A driverless truck charges by driving up to a dock, whose sprung brush, 20 mm wide and 8 mm high, presses on this part and feeds it 20 A at 48 V. The truck may stop 40 mm out to either side and 2 mm out in height; a second such part, of opposite polarity, lies 25 mm below, both sunk, all but the front 1 mm, in a 28 mm thick plastic block that can be reached only from behind once they are in. The current leaves at the back, 40 mm to one side of the middle, through a metal post clamped by an M4 screw, and a like screw 40 mm to the other side steadies the part; brushes scrape it at every docking. 300 trucks are built a year, which takes 600 of these parts.

The strip's size follows from the brush. Its face has to cover 20 + 2 × 40 = 100 mm sideways and 8 + 2 × 2 = 12 mm in height. A strip 116 × 12 with round ends has 104 mm of full height, and 13 mm remains to its neighbour, more than a brush can bridge.

Copper keeps the joint cool. At 10 mm thick there is room for threads that do not break the face. The two M4 holes are tapped 6.3 deep from behind, and their drill points still leave 1.3 mm to wear away before a brush meets a hole; after 1 mm the face is already flush with the block.

The holes lie 40 mm to each side of the middle. One part therefore serves both polarities, whichever end its cable is on.

It is laser-cut and then tumbled, which takes off the burr that would cut the brushes.

The model, in build123d:

```python
"""Charging contact, lying on its back: X runs across the truck, Y is height, and Z points to the dock.

The origin is the middle of the back, into which the holes are tapped.
"""

import math
from build123d import *

def tan(degrees):
    return math.tan(math.radians(degrees))


SIDES = (-1, 1)
PITCH = {3: 0.5, 4: 0.7, 5: 0.8, 6: 1.0, 8: 1.25, 12: 1.75}
CONTACT_LENGTH = 116
CONTACT_WIDTH = 12
CONTACT_T = 10
CONTACT_SCREW_X = 40
CONTACT_TAPPED = 6.3
UP = (0, 0, 1)
DOWN = (0, 0, -1)


def at(origin, z=UP, x=None):
    """A place whose z axis points the given way."""
    return Location(Plane(origin, x_dir=x, z_dir=z))


def turned(*profile):
    """A solid of revolution about Z, from (radius, z) corners."""
    with BuildPart() as p:
        with BuildSketch(Plane.XZ):
            Polygon(*profile, align=None)
        revolve(axis=Axis.Z)
    return p.part


def sink(tool, places):
    """Cuts a hole, drawn from z = 0 downward, at each place."""
    with Locations(*places):
        add(tool, mode=Mode.SUBTRACT)


def blind(d, depth, core, extra, mouth=0.0):
    """A blind tapped or reamed hole, with the drill's core and point below it."""
    lip = [(d / 2 + mouth, 0), (d / 2, -mouth)] if mouth else [(d / 2, 0)]
    return turned((0, 0), *lip, (d / 2, -depth), *[(core / 2, -depth)] * bool(extra), (core / 2, -depth - extra), (0, -depth - extra - core / 2 / tan(59)))


def tapped(size, depth):
    return blind(size, depth, size - PITCH[size], 2 * PITCH[size])


with BuildPart() as p:
    with BuildSketch():
        SlotOverall(CONTACT_LENGTH, CONTACT_WIDTH)
    extrude(amount=CONTACT_T)
    sink(tapped(4, CONTACT_TAPPED), [at((side * CONTACT_SCREW_X, 0, 0), DOWN) for side in SIDES])

result = p.part
```
